A small servo drives a lead screw that lies along a steel deck. Something must hold the servo in line with it.

- Screw axis: 45 mm above the deck.
- Servo: 60 mm square flange, 7 mm thick; pilot 50 mm in diameter and 3 mm high; four M5 x 16 screws on a 70 mm circle; shaft 14 mm, 30 mm long.
- The coupling, 34 mm in diameter, ends 18 mm in front of the flange's face, and the shaft must reach it.
- Torque is 1.27 N m, with peaks of about 3.7 N m. The screw's thrust is taken elsewhere.
- The deck can be tapped. The mount must come off with the servo, and its screws must be reached from above.
- One per machine, 20 a year.

Little but torque arrives here, and 3.7 N m is 36 N on screws 102 mm apart. The mount's real task is position, so I mill it in one piece from C45: an upright on two feet, with the bore 45 mm above the foot face.

It is 16 mm thick, which leaves 2 mm to the coupling. The 50 mm bore goes right through. It centres the servo's pilot and lets the shaft pass. The four M5 screws find 9 mm of thread.

The upright is 70 mm wide, 10 mm more than the servo. The feet are 16 mm high and 122 mm across, with 9 mm holes for M8 screws at 102 mm. At that spacing an M8 head just clears the 8.5 mm fillet between foot and upright, and a key reaches it from above.

The part in CadQuery (millimetres):

```python
"""Length motor mount. The screw's axis is z, and y points up: the deck lies at y = -45, and the servo's flange at z = 10."""

import cadquery as cq

LEAD_IN = 0.5
CLEAR = {4: 4.5, 5: 5.5, 6: 6.6, 8: 9, 10: 11, 12: 13.5, 16: 18}
S60 = dict(pilot=50, circle=70, screw=5)
LIP = 6
LENGTH_MOUNT = dict(w=70, height=45, foot=16, seat=10, screw=8, across=102)
HOUSING_FILLET = 8.5


def housing(bore, w, height, foot, seat, screw, across, lip=LIP):
    """An upright on two feet, from z = -lip to z = seat, with its bore along the z axis."""
    side, toe, low = w / 2, across / 2 + screw + 2, -height
    top = low + foot
    body = (
        cq.Workplane("XY", origin=(0, 0, -lip))
        .polyline([(-toe, low), (toe, low), (toe, top), (side, top), (side, side), (-side, side), (-side, top), (-toe, top)])
        .close()
        .extrude(lip + seat)
    )
    body = (
        body.edges("|Z")
        .filter(lambda e: abs(abs(e.Center().x) - side) < 0.01 and e.Center().y < side - 1)
        .fillet(HOUSING_FILLET)
    )
    body = body.edges("|Z and >Y").fillet(4)
    body = body.faces(">Z").workplane(origin=(0, 0, 0)).hole(bore)
    body = body.faces(">Z").edges(cq.selectors.RadiusNthSelector(-1)).chamfer(LEAD_IN)
    screws = (
        cq.Workplane("XZ", origin=(0, top, (seat - lip) / 2))
        .pushPoints([(-across / 2, 0), (across / 2, 0)])
        .circle(CLEAR[screw] / 2)
        .extrude(foot)
    )
    return body.cut(screws)


result = (
    housing(S60["pilot"], **LENGTH_MOUNT)
    .faces(">Z")
    .workplane(origin=(0, 0, 0))
    .polarArray(S60["circle"] / 2, 45, 360, 4)
    .hole(S60["screw"])
)
```
